A flat gear train in the cheek of a camera head carries drive from a motor to the tilt axis. Two identical intermediate wheels bridge the distance.

- All gears are module 0.5 with 20 degree pressure angle. In line from the tilt axis: a 33-tooth gear, the first wheel 13.5 mm away, the second 10.5 mm further, and a 17-tooth pinion 9.5 mm beyond that.
- Each wheel runs on a fixed steel pin 2.5 mm across, which stands 3 mm out of the cheek.
- Datum: the cheek's face. The neighbours' teeth lie 0.5 to 3.0 mm from it; a fixed cover closes the space at 3.3 mm, but for a groove 5 mm wide along the line of the gears' axes, whose floor is 4.9 mm from the datum.
- Worst torque: 0.36 N m at the 33-tooth gear, where a clutch slips. Either direction, slow, intermittent.
- Dry, sealed space.
- 2,400 a year.

The centres settle the teeth: two equal wheels 10.5 mm apart at module 0.5 have 21 each, and the same wheel fits 13.5 mm from the 33-tooth gear and 9.5 mm from the pinion. The face is 2.5 mm wide, the neighbours' full width.

At slip the tooth force is 0.36 N m / 8.25 mm = 44 N. With a form factor of 0.33 the tooth root sees about 106 MPa, which drawn C360 brass carries. Brass also runs on a steel pin without a bush: both meshes push the same way, so the pin takes 87 N, about 13 MPa.

The bore is reamed to 2.53 mm. Thrust bosses 8 mm across, 0.45 mm high toward the cheek and 0.2 mm toward the cover, keep the teeth in line and off both walls. They leave 0.15 mm of end play in all, and at 8 mm across they bear on the cover at both sides of its 5 mm groove. The blank is turned with bore and bosses, then hobbed on that bore so that the teeth run true to it.

The model, in FreeCAD:

```python
"""Idler. z = 0 is the teeth's face toward the cheek, 0.5 mm from the cheek's face; +z points to the cover."""

import FreeCAD as App
import Part
from FreeCAD import Vector
from math import acos, cos, degrees, pi, radians, sin, tan


def polar(r, angle):
    return Vector(r * cos(radians(angle)), r * sin(radians(angle)), 0)


MODULE, GEAR_W, BACKLASH = 0.5, 2.5, 0.05
IDLER_TEETH = 21

CHEEK_PIN = (2.5, 6)


def gear_face(teeth):
    """Involute teeth of 20 degrees, the first on +x."""
    pitch = MODULE * teeth / 2
    base, root, tip = pitch * cos(radians(20)), pitch - 1.25 * MODULE, pitch + MODULE
    involute = lambda r: tan(acos(min(1, base / r))) - acos(min(1, base / r))
    width = lambda r: degrees((pi * MODULE / 2 - BACKLASH) / (2 * pitch) + involute(pitch) - involute(r))
    edges, low = [], max(base, root + 0.15)
    for k in range(teeth):
        at = 360 * k / teeth
        rise, fall = ([polar(r, at + side * width(r)) for r in (low, pitch, tip)] for side in (-1, 1))
        foot = [polar(root + 0.15, at + a) for a in (-width(low), width(low), 360 / teeth - width(low))]
        edges += [
            Part.LineSegment(foot[0], rise[0]).toShape(),
            Part.Arc(*rise).toShape(),
            Part.LineSegment(rise[2], fall[2]).toShape(),
            Part.Arc(*fall[::-1]).toShape(),
            Part.LineSegment(fall[0], foot[1]).toShape(),
            Part.Arc(foot[1], polar(root, at + 180 / teeth), foot[2]).toShape(),
        ]
    return Part.Face(Part.Wire(edges))


bore, hub, below, above = CHEEK_PIN[0] + 0.03, 8, 0.45, 0.2
height = below + GEAR_W + above

piece = gear_face(IDLER_TEETH).extrude(Vector(0, 0, GEAR_W))
piece = piece.fuse(Part.makeCylinder(hub / 2, height, Vector(0, 0, -below))).removeSplitter()
piece = piece.cut(Part.makeCylinder(bore / 2, height + 2, Vector(0, 0, -below - 1)))

result = piece
Part.show(result)
```
